Each finger of a parallel gripper hangs on two links. This note covers the undriven one, which keeps the finger upright. We need 800 a year.

Datum is the root pin's axis. The finger's pin is parallel to it, 65 mm away. Both pins are 4 mm and run in bushes of 5.97 mm outside diameter and 5.95 mm length, with a flange of 7.5 x 0.5 mm. There are two bushes at each end. At the root the link turns between frame faces 25.2 mm apart, and the flanges run against them. At the far end it straddles a finger 12 mm wide, and no flange may stand out.

A coil spring, 9.1 mm outside and 16.1 mm long, sits round the root axis and pushes the link open with up to 180 N mm. At full grip the pull along the link reaches 210 N.

When the gripper is closed, the driven link runs parallel, 10 mm away. Its eye, of 5.75 mm radius, then lies beside this link 50 mm from the root.

The load is small: 210 N through two root cheeks of about 20 mm² each is 5 MPa. Clearance and pivot width set the shape, and 6061-T6, milled from flat bar and anodised, is ample.

The eyes have a radius of 5.75 mm, but the shank between them is only 4.8 mm wide. At full eye width it would strike the driven link's eye, since 5.75 + 5.75 exceeds 10 mm. The slim shank leaves about 1.9 mm.

Seen from the side the link is a ladder, 24 mm wide. Wide-set cheeks hold the finger against twist, and a window between them saves mass. The far end is a fork 13.2 mm wide, with seats that sink the bush flanges flush.

At the root a space of 16.6 mm takes the spring. The rung above it has a flat underside 5.5 mm from the axis, where the spring's leg pushes.

The part in CadQuery (millimetres):

```python
"""Inner link."""

import cadquery as cq

LEAD_IN = 0.3
LINK_L = 65
LINK_Y, EYE_R, EYE_BLEND = 12, 5.75, 8
INNER_SHANK = 4.8
INNER_WINDOW, INNER_FORK = (10.5, 31), 39.5  # along the link
WINDOW_Y, WINDOW_R = 7.5, 4.5
BUSH_D = 6
BUSH_FLANGE, FLANGE_SEAT = (7.5, 0.5), 7.6  # sunk flush at the eyes; at the roots it stands proud as the thrust face
FORK_GAP = 0.6
FINGER_Y = 6
FORK_Y = FINGER_Y + FORK_GAP
SPRING_ROOM_Y, SPRING_ROOM_TO, SPRING_ROOM_R = 8.3, 5.5, 1.25  # the small corners leave the leg a flat seat over the bush


def panel(y, z0, z1, radius):
    """An opening across the link, from -y to y and z0 to z1, with rounded corners."""
    return (
        cq.Workplane("YZ", origin=(0, 0, (z0 + z1) / 2))
        .rect(2 * y, z1 - z0)
        .extrude(2 * EYE_R, both=True)
        .edges("|X")
        .fillet(radius)
    )


def bore(z, profile):
    """A bore along y at height z, with the profile (diameter, depth) sunk from both cheeks."""
    front = [(d / 2, depth - LINK_Y) for d, depth in profile]
    back = [(r, -y) for r, y in reversed(front)]
    return (
        cq.Workplane("XY", origin=(0, 0, z))
        .polyline([(0, -LINK_Y), *front, *back, (0, LINK_Y)])
        .close()
        .revolve(360, (0, 0), (0, 1))
    )


def inner_link_blank():
    shank = cq.Workplane("XZ").center(0, LINK_L / 2).rect(INNER_SHANK, LINK_L).extrude(LINK_Y, both=True)
    eyes = cq.Workplane("XZ").pushPoints([(0, 0), (0, LINK_L)]).circle(EYE_R).extrude(LINK_Y, both=True)
    return (
        shank.union(eyes)
        .edges("|Y")
        .edges(cq.selectors.BoxSelector((-EYE_R, -LINK_Y, 1), (EYE_R, LINK_Y, LINK_L - 1)))
        .fillet(EYE_BLEND)
    )


# Two cheeks joined by a hub and a rung, with a bush seat at each end.
sink = BUSH_FLANGE[1]
link = (
    inner_link_blank()
    .cut(panel(WINDOW_Y, *INNER_WINDOW, WINDOW_R))
    .cut(panel(FORK_Y, INNER_FORK, LINK_L + EYE_R + 2 * WINDOW_R, WINDOW_R))
    .cut(bore(0, [(BUSH_D + 2 * LEAD_IN, 0), (BUSH_D, LEAD_IN)]))
    .cut(bore(LINK_L, [(FLANGE_SEAT, 0), (FLANGE_SEAT, sink), (BUSH_D + 2 * LEAD_IN, sink), (BUSH_D, sink + LEAD_IN)]))
    .cut(panel(SPRING_ROOM_Y, -2 * EYE_R, SPRING_ROOM_TO, SPRING_ROOM_R))
)

result = link
```
